Nine identical rollers, every 40° with their axles at 45° to the wheel's axis and 32.4 mm from it, must together roll as one 80 mm circle, and this is their soft running surface. It sits on a PA6 spool centred on the axle: a 6.4 mm waist 24 mm long with four ribs 0.7 mm high, a central collar 9.8 mm across and 1.6 mm wide, 7.8 mm necks beyond the waist, and 9.8 mm end flanges whose inner faces are 32.8 mm apart. One roller at a time may carry 98 N, with up to 90 N along its axle, on clean indoor floors, and the flanges must stay off the floor; the yearly need is 450,000.

The circle sets the profile. At the middle the radius is 40 − 32.4 = 7.6 mm. Towards the ends the slanted axle moves away from the wheel's centre, so the barrel must thin, to 11.8 mm across at 15.75 mm from the middle. One arc through these points follows the circle closely.

The material is TPU of 85 Shore A, in a grade that bonds to nylon, injected round the spool. Rubber fills the space round the ribs and on both sides of the collar, so it is keyed as well as bonded. The collar offers about 40 mm² to the 90 N, or 2.2 MPa.

The rubber is 4.4 mm thick over the waist and 2 mm at the ends. It stops 0.65 mm short of each flange, where the tool's jaws shut on the neck. The plates part at the largest diameter, and the mould line there stands 0.06 mm proud. The end edges are rounded by 0.5 mm.

The part in CadQuery (millimetres):

```python
"""Tread."""

import math
import cadquery as cq

TREAD_D, TREAD_END_D, TREAD_L, TREAD_EDGE = 15.2, 11.8, 31.5, 0.5
SEAM_W, SEAM_H = 0.2, 0.06  # mould line round the middle
CORE_L, FLANGE_D, FLANGE_T, FLANGE_EDGE, NECK_D = 35.4, 9.8, 1.1, 0.45, 7.8
THRUST_D, THRUST_H, FLANGE_LEAN = 6.5, 0.2, 0.05  # raised land that runs on the wheel's hub, and draft of the flange's faces
WAIST_D, WAIST_L, KEY_W, KEY_H = 6.4, 24, 1.2, 0.7  # waist and four keys that lock the tread against turning
COLLAR_D, COLLAR_T = FLANGE_D, 1.6  # takes the tread's thrust, and buries the core's gate under the rubber
AXLE_D = 2.5
BORE_PLAY = 0.25
FIT = 0.1  # moulding tolerance


def make_roller_core():
    end, bore, flange, neck, waist = CORE_L / 2, (AXLE_D + BORE_PLAY) / 2, FLANGE_D / 2, NECK_D / 2, WAIST_D / 2
    face, shoulder = end - THRUST_H, WAIST_L / 2 + neck - waist
    half = [(COLLAR_D / 2, COLLAR_T / 2 - FLANGE_LEAN), (waist, COLLAR_T / 2), (waist, WAIST_L / 2), (neck, shoulder),
            (neck, face - FLANGE_T), (flange, face - FLANGE_T + FLANGE_LEAN), (flange, face - FLANGE_LEAN),
            (THRUST_D / 2 + THRUST_H, face), (THRUST_D / 2, end), (bore, end)]
    core = (
        cq.Workplane("XZ")
        .polyline(half + [(x, -z) for x, z in reversed(half)]).close()
        .revolve(360, (0, 0, 0), (0, 1, 0))
        .edges("%CIRCLE")
        .filter(lambda e: e.radius() > neck + FIT and abs(e.Center().z) > shoulder)
        .fillet(FLANGE_EDGE)
    )
    keys = cq.Workplane("XY").polarArray(waist, 0, 360, 4).box(2 * KEY_H, KEY_W, 2 * shoulder)
    return core.union(keys)


def barrel():
    """The tread's outside: seen along the wheel's axis, the nine barrels form one circle."""
    end = TREAD_L / 2
    rise = (TREAD_D - TREAD_END_D) / 2
    radius = (end**2 + rise**2) / (2 * rise)
    middle = TREAD_D / 2 - radius + math.sqrt(radius**2 - (end / 2) ** 2)  # the arc's reach at half of its height
    section = (
        cq.Sketch()
        .segment((0, -end), (TREAD_END_D / 2, -end))
        .arc((middle, -end / 2), (TREAD_D / 2, -SEAM_W / 2))
        .segment((TREAD_D / 2 + SEAM_H, 0))
        .segment((TREAD_D / 2, SEAM_W / 2))
        .arc((middle, end / 2), (TREAD_END_D / 2, end))
        .segment((0, end))
        .close()
        .assemble()
        .vertices("(<Y or >Y) exc <X")
        .fillet(TREAD_EDGE)
    )
    return cq.Workplane("XZ").placeSketch(section).revolve(360, (0, 0, 0), (0, 1, 0))


tread = (
    barrel()
    .cut(cq.Workplane("XY").cylinder(CORE_L, AXLE_D))
    .cut(make_roller_core())
)

result = tread
```
